When a door nears either end of its run, a travelling nut must press two snap switches, one slightly before the other. Design the piece between nuts and switches; it must return by itself.

It is held on a flat vertical panel by two M4 screws, 34 apart. Heights are from the screws' line, x from midway between them. The nuts are 23 in diameter and 8 wide at the rim, on an axis 26 up and 13.5 out from the panel. They move along x and should begin to act with their own middles about 60 from x = 0, going on to 66. The switch plungers, four in all, point up with their tops at 4, at x = ±52, 8.5 and 25.5 out. An M3 screw with two nuts, above each plunger, must set its gap.

Dry air, 20 door cycles a day for ten years, 3,000 pieces a year.

A hinged lever would need a pin and a return spring for each end. One piece of 0.5 mm stainless 301 spring strip does both ends by bending.

A 46 x 11 foot takes the screws. From it a 24 wide neck bends forward into a blade 28 deep and 156 long, 9 above the screws' line and clear of the nuts. Beyond x = 57 each end slopes up, then runs flat from 69, 4 higher than the underside of the nut. A nut therefore touches the slope at about 60 and presses the end down by up to 4.

As a cantilever of 57 from the neck, the blade sees 3 × 190,000 × 0.5 × 4 / (2 × 57²) = 175 MPa. That is low for hard strip. Bends have a 2 mm radius, four thicknesses, so the strip doesn't crack. Four 3.2 holes over the plungers take the adjusting screws.

The part in CadQuery (millimetres):

```python
"""Switch lever. The screws' line is at z = 351 and the panel's face at y = -180.5; -y points out from the panel."""

import math

import cadquery as cq

SHEET = 1.5
STRIP = 0.5
STRIP_BEND = 2
PIVOT = (-194, 377)
BOX_BACK = -179
FLOOR_Y = BOX_BACK - SHEET
CAM_D = 23
LEVER_Z = 360
SWITCH_X = 52
SWITCH_W = 17
LEVER_LIFT, LEVER_RAMP = 4, (57, 69, 78)
LEVER_SCREWS = [(-17, 351), (17, 351)]

SWITCHES = [(way * SWITCH_X, FLOOR_Y - up) for up in (0, SWITCH_W) for way in (-1, 1)]
ADJUSTERS = [(x, y - SWITCH_W / 2) for x, y in SWITCHES]  # on the lever's underside

top = PIVOT[1] - CAM_D / 2 + LEVER_LIFT - STRIP
ramp = list(zip(LEVER_RAMP, (LEVER_Z, top, top)))
edge, (screw_x, screw_z) = FLOOR_Y - STRIP - STRIP_BEND, LEVER_SCREWS[1]


def at_bend(e):
    """Leaves out the edges at the lever's two ends."""
    return abs(e.Center().x) < (LEVER_RAMP[1] + LEVER_RAMP[2]) / 2


# lever, ramped up at both ends
slope = math.atan2(top - LEVER_Z, LEVER_RAMP[1] - LEVER_RAMP[0])
shift = STRIP * math.tan(slope / 2)
half = ramp + [
    (LEVER_RAMP[2], top + STRIP),
    (LEVER_RAMP[1] - shift, top + STRIP),
    (LEVER_RAMP[0] - shift, LEVER_Z + STRIP),
]
lever = (
    cq.Workplane("XZ", origin=(0, edge - 1, 0))
    .polyline(half + [(-x, z) for x, z in half[::-1]])
    .close()
    .extrude(28)
)
lever = lever.edges("|Y exc (<Z or >Z)").filter(at_bend).fillet(STRIP_BEND)
lever = lever.edges("|Y and (<Z or >Z)").filter(at_bend).fillet(STRIP_BEND + STRIP)

# bent tab between foot and lever
tab = (
    cq.Workplane("YZ", origin=(-12, 0, 0))
    .polyline([
        (FLOOR_Y, screw_z),
        (FLOOR_Y, LEVER_Z + STRIP),
        (edge - 5, LEVER_Z + STRIP),
        (edge - 5, LEVER_Z),
        (FLOOR_Y - STRIP, LEVER_Z),
        (FLOOR_Y - STRIP, screw_z),
    ])
    .close()
    .extrude(24)
    .edges(cq.selectors.NearestToPointSelector((0, FLOOR_Y - STRIP, LEVER_Z)))
    .fillet(STRIP_BEND)
    .edges("|X and >Y and >Z")
    .fillet(STRIP_BEND + STRIP)
)

# foot
foot = (
    cq.Workplane("XZ", origin=(0, FLOOR_Y, screw_z))
    .rect(2 * screw_x + 12, 11)
    .extrude(STRIP)
    .edges("|Y")
    .fillet(2)
)
screw_holes = (
    cq.Workplane("XZ", origin=(0, FLOOR_Y + 1, 0))
    .pushPoints(LEVER_SCREWS)
    .circle(2.15)
    .extrude(STRIP + 2)
)
foot = foot.cut(screw_holes)

adjuster_holes = (
    cq.Workplane("XY", origin=(0, 0, LEVER_Z - STRIP))
    .pushPoints(ADJUSTERS)
    .circle(1.6)
    .extrude(2 * STRIP)
)

result = lever.union(tab).union(foot).cut(adjuster_holes)
```
